Inside the last joint of a robot thumb sits the piece that takes the drive's push and carries the tip's cover, 200 a year. From the joint's axis, a 2 mm pin that turns in two cheeks 6.35 mm apart, a ram pushes with up to 295 N on a 2 mm pin 6.9 mm behind and 5.2 mm below, through a clevis 2.6 mm wide centred 1.3 mm outside one cheek's inner face; a coupling link 1.5 mm thick, 0.15 mm inside the other cheek, holds a 2 mm pin 2.8 mm behind and 4.0 mm below. The joint bends 85 degrees, the hollow cover slides on from the end and is held by an M2 screw from the front, 7.8 mm above the axis, and a 4.4 x 9 mm force sensor, 0.3 thick, must lie behind the pad, where 15 N presses 16 mm above the axis.

Three pins and a post have to sit in exact relation, so I make them one piece, milled from 7075. All three pins are pressed into it; cheeks, link and ram turn on them.

The tongue between the cheeks is 6.25 mm wide, which leaves 0.05 mm a side. A slot of 1.7 mm takes the link. The lever for the ram lies behind the cheek and is 2.4 mm thick, to fit the 2.6 mm clevis; 295 N on a 2 mm pin there makes 61 MPa. Round the joint the metal is cut back, so that cheeks and frame pass when the thumb bends.

The post is 7.2 mm wide and 5.2 deep and ends 21.3 mm above the axis. The pad's 15 N bends it by only about 6 MPa at its foot, where a 1.6 mm fillet leads into the shoulder. A step 0.4 mm deep takes the sensor, and the M2 hole goes right through.

The part in build123d (millimetres):

```python
"""Thumb tip core.

X runs along the joint's axis toward the ram's side, Y to the back and Z to the thumb's end.
The origin lies 5.8 behind the joint's axis, and 2.4 inside the inner face of the cheek on the ram's side.
"""

import math
from build123d import *

PIN_PRESS = 1.98  # reamed hole that grips a pin
EYE_R = 1.9
SIDE_PLAY = 0.05
GLUE_GAP = 0.05
THUMB_Y = -5.8  # the joint's axis lies toward the pad
BEAM_T = 3.0
BEAM_X = -0.6
LEVER_T = 2.4
EAR_T = 1.5
THUMB_LINK_T = 1.5
CHEEK_T = 1.8
THUMB_CHEEK_R = 1.8
THUMB_TONGUE_R = 2.0
THUMB_TIP_LEVER = (8.6, -37)
THUMB_LINK_LEVER = (4.9, -55)
TIP_SEAT, POST_FOOT_R, TIP_POST = 3.3, 1.6, (3.6, -5.2, 0.0, 21.3)  # the post: half width, front, back, top
SENSOR_STEP = (-4.8, 11.5)
TIP_SCREW = (-7.1, 7.8)
X = (1, 0, 0)
Y = (0, 1, 0)


def polar(length, angle, about=(0, 0)):
    return about[0] + length * math.cos(math.radians(angle)), about[1] + length * math.sin(math.radians(angle))


def belt(*wheels):
    """The face inside a belt laid anticlockwise round wheels (u, v, radius): radius 0 is a corner, a negative one a hollow."""
    runs = []
    for (u0, v0, r0), (u1, v1, r1) in zip(wheels, wheels[1:] + wheels[:1]):
        out = math.degrees(math.atan2(v1 - v0, u1 - u0) - math.acos((r0 - r1) / math.hypot(u1 - u0, v1 - v0)))
        runs.append((polar(r0, out, (u0, v0)), polar(r1, out, (u1, v1)), out))
    edges = []
    for (u, v, r), (_, come, before), (leave, reach, after) in zip(wheels, runs[-1:] + runs[:-1], runs):
        wrap = (after - before) % 360 if r > 0 else -((before - after) % 360)
        if r and math.dist(come, leave) > 1e-6:
            edges.append(Edge.make_three_point_arc(come, polar(r, before + wrap / 2, (u, v)), leave))
        edges.append(Edge.make_line(leave, reach))
    return Face(Wire(edges))


def corners(*points):
    return Face(Wire.make_polygon(points))


def oblong(u0, u1, v0, v1):
    return corners((u0, v0), (u1, v0), (u1, v1), (u0, v1))


def across(face, x0, x1, mode=Mode.ADD):
    """Extrudes a side view (y, z) from x0 to x1."""
    extrude(Plane.YZ.offset(x0) * face, x1 - x0, dir=X, mode=mode)


def turned(*profile, at=Plane.XY, mode=Mode.ADD):
    """Revolves a profile of (diameter, z) about the z axis of a plane."""
    revolve(at.location * (Plane.XZ * corners(*[(d / 2, z) for d, z in profile])), Axis(at.origin, at.z_dir), mode=mode)


def hole(at, way, d, depth, lead=0.0):
    """A flat-bottomed hole from a point, with a lead-in chamfer."""
    mouth = [(d + 2 * lead, 0), (d, lead)] if lead else [(d, 0)]
    turned((0, 0), *mouth, (d, depth), (0, depth), at=Plane(at, z_dir=way), mode=Mode.SUBTRACT)


def pin_hole(place, d, reach=12):
    hole((-reach, *place), X, d, 2 * reach)


THUMB_PIVOT = (THUMB_Y, 0)
TIP_EYE = polar(*THUMB_TIP_LEVER, THUMB_PIVOT)
THUMB_LINK_PIN = polar(*THUMB_LINK_LEVER, THUMB_PIVOT)
BEAM_GAP = (BEAM_X - 2 * SIDE_PLAY, BEAM_X + BEAM_T + 2 * SIDE_PLAY)  # here the metal is cut back for the frame between the cheeks
LINK_GAP = (BEAM_GAP[0] - EAR_T - THUMB_LINK_T - 4 * SIDE_PLAY, BEAM_GAP[0] - EAR_T)
MIDDLE_FORK = (LINK_GAP[0] - SIDE_PLAY, BEAM_X + BEAM_T)  # between the middle segment's cheeks
TONGUE_X = MIDDLE_FORK[1] - SIDE_PLAY
CHEEK_X = MIDDLE_FORK[0] - CHEEK_T
LEVER_X = BEAM_GAP[1] + LEVER_T
CHEEK_ROOM = THUMB_CHEEK_R + 0.25

half, front, back, top = TIP_POST
seat = TIP_SEAT - 2 * GLUE_GAP
shoulder = [(back, -0.5, 0), (back, seat, 0), (front - POST_FOOT_R - 0.3, seat, 0)]
with BuildPart() as core:
    across(belt((*THUMB_PIVOT, THUMB_TONGUE_R), (*THUMB_LINK_PIN, EYE_R), *shoulder), CHEEK_X, BEAM_GAP[1])
    across(belt((THUMB_Y + CHEEK_ROOM, 0, 0), (*TIP_EYE, 2.0), (back + 0.4, seat, 0), (THUMB_Y + CHEEK_ROOM, seat, 0)), BEAM_GAP[1], LEVER_X)
    across(belt((front - POST_FOOT_R - 0.1, seat, 0), (front, seat - 0.2, 0), (back, seat - 0.2, 0), (back, top, 0), (front, top, 0), (front - POST_FOOT_R, seat + POST_FOOT_R, -POST_FOOT_R)), -half, half)
    across(oblong(front, *SENSOR_STEP, top), -half, half, Mode.SUBTRACT)
    for x0, x1 in ((CHEEK_X, LINK_GAP[0]), (TONGUE_X, BEAM_GAP[1])):
        across(belt((*THUMB_PIVOT, CHEEK_ROOM), (THUMB_Y - 4, 0, CHEEK_ROOM), (THUMB_Y - 1.2, -3.6, CHEEK_ROOM)), x0, x1, Mode.SUBTRACT)
    across(oblong(-10, 4, -9, -0.75), *LINK_GAP, Mode.SUBTRACT)
    across(corners((-10, -9), (4, -9), (4, -1), (THUMB_Y + CHEEK_ROOM, -1), (THUMB_Y + CHEEK_ROOM, -THUMB_TONGUE_R), (-10, -THUMB_TONGUE_R)), *BEAM_GAP, Mode.SUBTRACT)
    for place in (THUMB_PIVOT, THUMB_LINK_PIN, TIP_EYE):
        pin_hole(place, PIN_PRESS)
    hole((0, front, TIP_SCREW[1]), Y, 2, back - front)

result = core.part
```
